A small lamp marks each front corner of a vehicle. This holder carries its LED on the end of a wooden bar and protects it from knocks.

The datum is the bar's end face, at the centre of a 7 mm socket bored into it.

- The socket is 26 mm deep and meets an upright wiring hole centred 28 mm behind the face.
- The bar's underside is 11 mm below the socket's centre and its top 7 mm above. A second bar lies on it, and the holder must not bear on both.
- The LED is 5 mm across with a 5.8 mm rim, and 8.6 mm long over rim and dome.
- Its two legs stand 2.5 mm apart; two cores of 1.1 mm lead to them.
- The light must show ahead.
- Needed: 2 a year, for halls and damp paving.

The holder is round apart from its middle, so I turn it from aluminium hexagon bar and leave the 19 mm flats as they come.

A 6.9 mm spigot, 16 mm long, is glued into the socket and stops short of the wiring hole. The shoulder in front of it is only 11 mm across. It reaches 5.5 mm above the centre, inside the 7 mm available, and so bears on one bar. The hexagon would overlap the joint, and a 6 mm neck holds it clear of the wood.

In the 16 mm nose, a seat 6 mm across and 8 mm deep takes the LED's rim. Only 0.6 mm of the dome stands out, so the metal takes most knocks while the light shows ahead. A 3.4 mm bore runs through the whole piece and passes both legs and cores. The bare legs clear the metal by only about 0.2 mm, so the glue that holds the LED must also insulate them.

The model, in CadQuery:

```python
"""Marker holder. z = 0 is the shoulder, on the bar's end face, and +z points ahead."""

import math

import cadquery as cq

MARKER_NECK = (11, 6)
MARKER_HEX = (19, 15)
MARKER_NOSE = (16, 9)
MARKER_SPIGOT = (7, 16)
MARKER_SEAT = (6, 8)
MARKER_BORE = 3.4

spigot, neck, nose = MARKER_SPIGOT[0] / 2 - 0.05, MARKER_NECK[0] / 2, MARKER_NOSE[0] / 2
low, high = MARKER_NECK[1], MARKER_NECK[1] + MARKER_HEX[1]
end = high + MARKER_NOSE[1]

hexagon = (
    cq.Workplane("XY", origin=(0, 0, low))
    .polygon(6, MARKER_HEX[0] / math.cos(math.pi / 6))
    .extrude(MARKER_HEX[1])
)
holder = (
    cq.Workplane("XZ")
    .polyline([(0, -MARKER_SPIGOT[1]), (spigot - 0.5, -MARKER_SPIGOT[1]), (spigot, 0.5 - MARKER_SPIGOT[1]), (spigot, 0), (neck, 0), (neck, high),
               (nose, high), (nose, end - 1), (nose - 1, end), (0, end)])
    .close()
    .revolve(360, (0, 0), (0, 1))
    .union(hexagon)
    .faces(">Z")
    .workplane(origin=(0, 0, end))
    .cboreHole(MARKER_BORE, *MARKER_SEAT)
)

result = holder
```
